A knee link swings on this pin, which stands out from a plate on the robot's thigh. Distances are from the plate's outer face, positive outward, in mm.

- The plate is 2 thick, with a reamed hole of 4. Behind it, a space 6 deep and 8 in radius is free.
- The link's bush has a bore of 4 and reaches from 8 to 11. The link turns 56 degrees and must have about 0.1 of play at each end.
- The link must stay on, yet come off for service. The pin and whatever retains the link may reach to 18.
- Load: 41 N across the pin at the bush, when the whole robot stands on the toe of one straight leg.
- Greased, indoors. Eight a year.

The load stands 9.5 mm off a thin plate and tips the pin with 41 × 9.5 = 390 N mm. A press fit in 2 mm of plate could work loose, so the pin has a 6 mm shoulder that an M4 nut draws against the plate. A 4.03 mm seat centres it in the hole.

The shoulder is 7.9 mm long, which leaves 0.1 mm to the bush. The journal beyond is 3.96 mm across and 8.2 mm long, with room for a 5 mm set collar. A groove under the collar's screw fixes its position, and keeps any burr off the surface that the bush slides over.

The weakest section is the 3.1 mm thread relief. Even if it took the whole moment, it would see 390 / 2.9 = 133 MPa, which 303 stainless bears. The pin is turned from bar, journal first.

The part in build123d (millimetres):

```python
"""Pin B."""

import math
from build123d import *

SHEET = 1.5
PLATE = 2.0
M4 = 4.0
RUN, PRESS, LEAD_IN, EDGE = 0.04, 0.03, 0.3, 0.5
END_PLAY = 0.1
PIVOT = 4
FLANGE_T = 1
COLLAR_L = 5
SLEEVE_D = 6
SET_GROOVE_D, SET_GROOVE_W = 3.6, 2.65  # a pivot collar's screw sits in it, which sets the end play
THIGH_X = 13
FOLLOWER_X = 25.5
THIGH_OUT = THIGH_X + SHEET
JOURNAL_L = END_PLAY + FLANGE_T + PLATE + END_PLAY + COLLAR_L
PIN_B_SHOULDER = FOLLOWER_X - FLANGE_T - END_PLAY - THIGH_OUT - PLATE
PIN_SPIGOT = 7
PIN_SEAT = 1.8
PIN_RELIEF = (3.1, 1.1)


def rounded(corners):
    """A polygon through (x, y) or (x, y, corner radius)."""
    with BuildSketch() as sketch:
        with BuildLine():
            Polyline(*[c[:2] for c in corners], close=True)
        make_face()
        for x, y, radius in (c for c in corners if len(c) == 3):
            fillet(sketch.vertices().sort_by_distance((x, y, 0))[0], radius)
    face = sketch.sketch.face()
    return Sketch([face if face.normal_at().Z > 0 else -face])


def turned(profile):
    """Half a section through (radius, z), to revolve about z."""
    return Plane.XZ * rounded(profile)


def groove(diameter, width, *starts):
    """What a grooving tool takes out of a pivot, from each start toward +z."""
    with BuildPart() as part:
        with BuildSketch(*[Plane.XY.offset(z) for z in starts]):
            Circle(PIVOT)
            Circle(diameter / 2, mode=Mode.SUBTRACT)
        extrude(amount=width)
    return part.part


def set_groove(end):
    """Where the groove for a collar's screw begins, if the collar is flush with that end."""
    return end - math.copysign(COLLAR_L / 2, end) - SET_GROOVE_W / 2


def stepped(steps, start, lead=LEAD_IN):
    """The (radius, z) of a shaft of (diameter, length) steps, with a lead-in at both ends and before a press seat."""
    points, z = [], start
    for diameter, length in steps:
        seat = points and 0 < diameter / 2 - points[-1][0] < RUN + PRESS
        points += [(diameter / 2, z + (lead if seat else 0)), (diameter / 2, z + length)]
        z += length
    first, last = points[0][0], points[-1][0]
    return [(0, start), (first - lead, start), (first, start + lead), *points[1:-1], (last, z - lead), (last - lead, z), (0, z)]


def pin_profile(shoulder):
    return stepped([(M4, PIN_SPIGOT - PIN_SEAT), (PIVOT + PRESS, PIN_SEAT), (SLEEVE_D, shoulder), (PIVOT - RUN, JOURNAL_L)], -PIN_SPIGOT, EDGE)


shoulder = PIN_B_SHOULDER

with BuildPart() as part:
    revolve(turned(pin_profile(shoulder)), Axis.Z)
    add(groove(*PIN_RELIEF, -PIN_SEAT - PIN_RELIEF[1]), mode=Mode.SUBTRACT)  # thread relief
    add(groove(SET_GROOVE_D, SET_GROOVE_W, set_groove(shoulder + JOURNAL_L)), mode=Mode.SUBTRACT)

result = part.part
```
